The hub joins a carrier's drive shaft to the toothed plate that pulls its rubber track. Two a machine make 80 a year.

Zero is the track's middle plane, positive outboard. The shaft is 25 mm with an 8 x 7 x 50 parallel key, centred on zero, that stands 3 mm out of the shaft. A shaft collar, 30 mm in diameter, ends at -35.5. At +45.5 sits a 6005 bearing; only its inner ring, 32 mm outside, may be touched. An end screw on the shaft pulls bearing and hub against the collar.

The toothed plate is steel, 20 mm thick, from -10 to +10. It must come off for replacement. Its bore and the screws into it are yours to set. Support rims with an 80 mm bore stand on both its faces.

Peak torque is 149 N m, in both directions, outdoors in mud.

The hub is a sleeve with one flange, turned from C45. It fills the 81 mm from collar to bearing, so the end screw clamps everything in one line.

At the peak the key pushes with 149 / 0.0125 = 11.9 kN. On its 42 mm of straight flank, 3 mm high, that is 95 MPa, which C45 bears. The keyway is broached right through, 3.3 mm deep. The nose's wall is only 3 mm, so the keyway cuts it open in a slot 8 mm wide, and at the collar it stands 0.8 mm open too. About 240 mm² of the nose's end is left, on which even 10 kN from the end screw is only 42 MPa. Mud would reach the key through both gaps, so sealant fills both ends of the keyway: a bead is laid on the shaft between key and collar before the hub slides on, and the 20 mm outboard of the key are filled before the bearing follows. The nose's end is then wiped clean, so that the bearing seats on bare steel.

The toothed plate slides onto the 44 mm body from inboard and stops at the flange. Four M8 screws on a 61 mm circle hold it. At about 18 kN each and a friction of 0.1 they pass 220 N m, so they aren't loaded in shear. The flange is 10 mm thick and 78 mm across, 1 mm clear of the rims all round.

Outboard the body tapers to a 31 mm nose, which touches only the bearing's inner ring. The outside is powder coated, except both ends and both faces of the flange, which are masked. The toothed plate must be bare too where it meets the flange, and in its bore, which at 44.3 mm passes over the body with its coat of about 0.1 mm a side. The M8 screws stretch only a few hundredths of a millimetre, and a coat that creeps under them would let them go slack. Once they are tight, the flange's outboard face, and the inboard end outside the collar's 30 mm, are brushed with paint, or they would rust in the mud.

CAD program (build123d, mm):

```python
"""Sprocket hub."""

from build123d import *

CLEAR = {3: 3.4, 4: 4.5, 5: 5.5, 6: 6.6, 8: 9, 10: 11}  # clearance holes, ISO 273
LEAD_IN = 0.5
HULL_Y = 235  # half the width of the machine's hull
PLATE_T, PLATE_GAP = 5, 95
TRACK_Y = HULL_Y + PLATE_T + PLATE_GAP / 2
PLATE_OUT = PLATE_GAP / 2 + PLATE_T  # from the track's middle to the outer face of the side plates that flank it
B6005 = (25, 47, 12, 32)
SPROCKET_T = 20
HUB_D, HUB_FLANGE, HUB_FLANGE_T, HUB_PCD, HUB_NOSE = 44, 78, 10, 61, 31
SHAFT_D = B6005[0]
COLLAR_OUT = 252
BOSS_NOSE = PLATE_T + 2
HUB_OUT = PLATE_OUT - BOSS_NOSE
KEY_W = 8
KEY_HUB = 3.3


def half_section(points):
    """The half section (radius, z) of a round piece."""
    with BuildSketch(Plane.XZ) as section:
        Polygon(*points, align=None)
    return section.sketch


HUB_IN = COLLAR_OUT - TRACK_Y
HUB_NOSE_Z, HUB_FLANGE_Z = HUB_OUT - 5, SPROCKET_T / 2 + HUB_FLANGE_T

r, bore, c = HUB_D / 2, SHAFT_D / 2, LEAD_IN
with BuildPart() as hub:
    revolve(half_section([(bore + c, HUB_IN), (r - c, HUB_IN), (r, HUB_IN + c), (r, SPROCKET_T / 2), (HUB_FLANGE / 2, SPROCKET_T / 2), (HUB_FLANGE / 2, HUB_FLANGE_Z), (r, HUB_FLANGE_Z),
                          (r, HUB_NOSE_Z - 4), (HUB_NOSE / 2 + 2.5, HUB_NOSE_Z), (HUB_NOSE / 2, HUB_NOSE_Z + 2.5), (HUB_NOSE / 2, HUB_OUT), (bore, HUB_OUT), (bore, HUB_IN + c)]), Axis.Z)
    with Locations((bore, 0)):
        Box(2 * KEY_HUB, KEY_W, 2 * PLATE_GAP, mode=Mode.SUBTRACT)  # open at nose and collar; sealant fills both ends
    with PolarLocations(HUB_PCD / 2, 4, 45):
        Hole(CLEAR[8] / 2)

result = hub.part
```
